A cabinet door is held shut by a quarter-turn lock, and this is the piece that catches behind the door post. The lock's spindle ends in an 8 mm square, 2.8 mm long, with an M5 thread in its end; the shoulder below the square lies 1 mm behind the post's rear face. Sideways from the spindle's axis, the post begins at 13.5 mm and ends at 43.5 mm, and its edges are rounded by 3 mm. After a quarter turn the door must swing free; its hinge axis lies 390.5 mm sideways from the spindle's axis, on the side away from the post, and 31 mm in front of the post's rear face. A pull on the door puts 100 N on the catch. 200 a year.

A flat tongue does the job, laser-cut from 3 mm DC01 without any bend, because the shoulder already places it just behind the post.

It reaches 36 mm from the axis and so overlaps the post by 22.5 mm. It is 20 mm wide with round ends: turned by 90°, it extends 10 mm toward the post and ends 3.5 mm short of it. The swing takes part of that: the cam's rear corner, 400.5 mm beside the hinge axis and 35 mm behind it, comes out to 402 mm from that axis, and the post begins at 404 mm. So the cam passes with 2 mm to spare.

The square hole is 8.2 mm, an easy fit on the spindle. At 3 mm the sheet is 0.2 mm thicker than the square is long, so the M5 screw's head clamps the cam and not the spindle.

The weakest section runs beside the hole, where 11.8 mm of width remains. The post's flat starts 12.4 mm from the hole's edge, so 100 N bends it with 1,240 N mm; over 17.7 mm³ that is 70 MPa. Zinc plating protects the cut edges, which paint would lose to rubbing.

The part in FreeCAD (millimetres):

```python
"""Lock cam."""

import FreeCAD as App
import Part
from FreeCAD import Vector

CAM_T = 3
CAM_REACH = 36

r = 20 / 2
x_end = CAM_REACH - r

outline = Part.Wire([
    Part.LineSegment(Vector(0, -r, 0), Vector(x_end, -r, 0)).toShape(),
    Part.Arc(Vector(x_end, -r, 0), Vector(CAM_REACH, 0, 0), Vector(x_end, r, 0)).toShape(),
    Part.LineSegment(Vector(x_end, r, 0), Vector(0, r, 0)).toShape(),
    Part.Arc(Vector(0, r, 0), Vector(-r, 0, 0), Vector(0, -r, 0)).toShape(),
])
cam = Part.Face(outline).extrude(Vector(0, 0, CAM_T))
square_hole = Part.makeBox(8.2, 8.2, CAM_T + 2, Vector(-8.2 / 2, -8.2 / 2, -1))

result = cam.cut(square_hole)
Part.show(result)
```
